The press's cylinder rolls sideways under the head. A bracket on its carriage must carry a pointer along a fixed scale, and take the knob that locks the carriage to that scale. 600 a year.

Heights are from the knob's axis.
- **Carriage:** a plate of alloy steel 42CrMo4 with an upright front face, 200 mm wide, from 51 to 21 mm below.
- **Scale:** 3 mm thick, its front flush with that face, starting 17 mm below. A slot for the knob's stud runs along it. The marks begin 24 mm above and must stay readable.
- **Behind the scale:** 8 mm of space, then a thin sheet panel that the stud must not touch.
- **Knob:** M8 stud, 15 mm long, with a 20 mm hub that presses on the bracket. A nut behind the scale takes the stud.
- **Pointer:** flat acrylic, 24 mm wide at its foot, which starts 11.5 mm above.

Under load the carriage rises 2 mm. Forces are those of a hand.

Carriage face and scale are flush, so a flat plate can lie on both. When the knob is tightened, the plate is pressed on the scale without being bent. I laser-cut it from S235, weld it to the carriage and coat the two together. The carriage's 42CrMo4 would harden and crack beside a cold weld, so it is preheated to about 300 °C, welded with low-hydrogen wire and left to cool slowly under a blanket.

- **Thickness:** 5 mm, set by the stud. Its 15 mm pass through the bracket, the 3 mm scale and 7 mm of the space behind, and so end 1 mm before the panel. A 4 mm bracket would let the stud touch it.
- **Lower part:** 50 mm wide, with 28 mm of its height on the carriage for the weld.
- **Top:** it narrows to 18 mm and ends 16 mm above the knob. That gives the pointer's foot 4.5 mm to be glued on, and stays 8 mm below the marks, or 6 when the carriage has risen.
- **Hole:** 8.5 mm, plain, so that the knob draws bracket and nut together on the scale.

The model, in CadQuery:

```python
"""Pointer bracket."""

import cadquery as cq

LOCK_Z = 1654
PLATE_Z = 1603
BRACKET_T = 5

bottom = PLATE_Z + 2 - LOCK_Z

result = (
    cq.Workplane("XY")
    .polyline([(25, bottom), (25, -2), (9, 16), (-9, 16), (-25, -2), (-25, bottom)])
    .close()
    .extrude(BRACKET_T)
    .edges("|Z").edges(">>Y[1]").fillet(5)
    .edges("|Z").edges(">>Y").fillet(2)
    .faces(">Z").workplane(origin=(0, 0, 0)).hole(2 * 4.25)
)
```
